Design the wheel of a servo's second compound gear, which turns directly above a fixed plastic hood. From the pad on which the gear stands, the hood's top is at −0.1 mm and its sides stay within 3.1 mm of the gear's axis; another wheel sweeps past at 0.75 mm above, and side walls stand 11.1 mm apart. An 8-tooth pinion of module 0.3, 25° pressure angle and +0.45 shift drives it at 4.375:1 from 6.41 mm away, with teeth from −1.45 to 0.75 mm. The wheel sits on its own 8-tooth pinion of the same form, turned down to 2.6 mm between 0 and 0.5 mm, and passes 0.05 N·m at stall; 200,000 a year, greased.

Only 0.5 mm of height is free for the hub, between the pad and the pinion's shoulder. The teeth carry 0.05 N·m / 5.2 mm = 10 N and deserve more than that. Outside the hood there is room below, so the wheel becomes a cup: a 0.5 mm web with a rim that hangs down 0.7 mm, for a face of 1.2 mm.

The hollow is 6.4 mm across and clears the hood by about 0.1 mm. The rim is still 1.5 mm thick under the tooth roots.

The ratio asks for 35 teeth, and a shift of −0.6 keeps them to 10.74 mm, inside the walls. Brass is turned and hollowed, broached for the pinion's turned-down teeth, and hobbed on that socket. The socket grips the flanks only, so pressing the two together doesn't close the pinion's bore.

The model, in build123d:

```python
"""Second wheel. Zero is the lower edge of its rim, 0.7 mm below the pad on which the gear stands; the hollow opens downward."""

import math
from collections import namedtuple
from build123d import *

Gear = namedtuple("Gear", "module teeth shift outside thinning")
FAST_MODULE = 0.3
PRESSURE_ANGLE = 25.0
CLOSE_CUT = 0.005
FREE_CUT = 0.025
WHEEL_D = 10.74
FAST_PINION = Gear(FAST_MODULE, 8, 0.45, 3.19, CLOSE_CUT)
FAST_WHEEL = Gear(FAST_MODULE, 35, -0.6, WHEEL_D, FREE_CUT)  # first, second and third wheels
FACE_2 = 1.2
CUP_D, CUP_WEB = 6.4, 0.5  # the second wheel is a cup that reaches down round the hood
FAST_STUB = 2.6
STUB_TIGHT, STUB_CLEAR = 0.005, 0.03  # tight on each flank and clear at the tip
ROOT_CLEAR = 0.25  # in modules; the socket clears the root and its fillets, so that the press doesn't close the bore
TOOTH_CHAMFER = 0.1
UP = (Align.CENTER, Align.CENTER, Align.MIN)


def level(z):
    return Plane.XY.offset(z)


def polar(r, angle):
    return r * math.cos(angle), r * math.sin(angle)


def tooth_form(gear):
    """The root and base radii of an involute gear, and half the angle of a tooth as a function of the radius."""
    module, teeth, shift, _, thinning = gear
    alpha = math.radians(PRESSURE_ANGLE)
    base = module * teeth / 2 * math.cos(alpha)
    at_base = (math.pi / 2 + 2 * shift * math.tan(alpha) - thinning / module) / teeth + math.tan(alpha) - alpha

    def half(r):
        roll = math.acos(min(base / r, 1))
        return at_base - math.tan(roll) + roll

    return module * (teeth / 2 + shift - 1.25), base, half


def tooth_gaps(gear, start, end):
    """The gaps of an involute spur gear between two levels, with a tooth on +x."""
    root, base, half = tooth_form(gear)
    foot, past, pitch = max(root, base), gear.outside / 2 + 0.02, 2 * math.pi / gear.teeth
    radii = [foot + (past - foot) * f for f in (0, 0.15, 0.4, 0.7, 1)]
    with BuildSketch() as gap:
        with BuildLine():
            for flank in (half, lambda r: pitch - half(r)):
                Spline([polar(r, flank(r)) for r in radii])
                if base > root:
                    Line(polar(root, flank(root)), polar(base, flank(base)))
            for r in (root, past):
                ThreePointArc(polar(r, half(r)), polar(r, pitch / 2), polar(r, pitch - half(r)))
        make_face()
    with BuildPart() as gaps:
        with BuildSketch(level(start)):
            with PolarLocations(0, gear.teeth):
                add(gap.sketch)
        extrude(amount=end - start)
    return gaps.part


def stub_socket(pinion, stub_d):
    """Corners of the broached bore that takes a pinion's turned-down teeth. It grips their flanks, which are nearly parallel, and so doesn't squeeze the hub."""
    root, base, half = tooth_form(pinion)
    radii = (root + ROOT_CLEAR * pinion.module, base, (base + stub_d / 2) / 2, stub_d / 2 + STUB_CLEAR)
    flank = [(r, half(r) - STUB_TIGHT / r) for r in radii]
    tooth = [(r, -angle) for r, angle in flank] + [(radii[-1], 0)] + flank[::-1]
    return [polar(r, 2 * math.pi * k / pinion.teeth + angle) for k in range(pinion.teeth) for r, angle in tooth]


def wheel_profile(gear, face):
    """Radius and height round a wheel's blank."""
    r = gear.outside / 2
    return [(r - TOOTH_CHAMFER, 0), (r, TOOTH_CHAMFER), (r, face - TOOTH_CHAMFER), (r - TOOTH_CHAMFER, face)]


def turned(profile, bore=0.0):
    with BuildPart() as blank:
        with BuildSketch(Plane.XZ):
            Polygon((bore / 2, profile[0][1]), *profile, (bore / 2, profile[-1][1]), align=None)
        revolve(axis=Axis.Z)
    return blank.part


def wheel(gear, face, pinion, stub_d):
    with BuildPart() as part:
        add(turned(wheel_profile(gear, face)))
        add(tooth_gaps(gear, 0, face), mode=Mode.SUBTRACT)
        with BuildSketch():
            Polygon(*stub_socket(pinion, stub_d), align=None)
        extrude(amount=face, mode=Mode.SUBTRACT)
    return part.part


with BuildPart() as cup:
    add(wheel(FAST_WHEEL, FACE_2, FAST_PINION, FAST_STUB))
    Cylinder(CUP_D / 2, FACE_2 - CUP_WEB, align=UP, mode=Mode.SUBTRACT)

result = cup.part
```
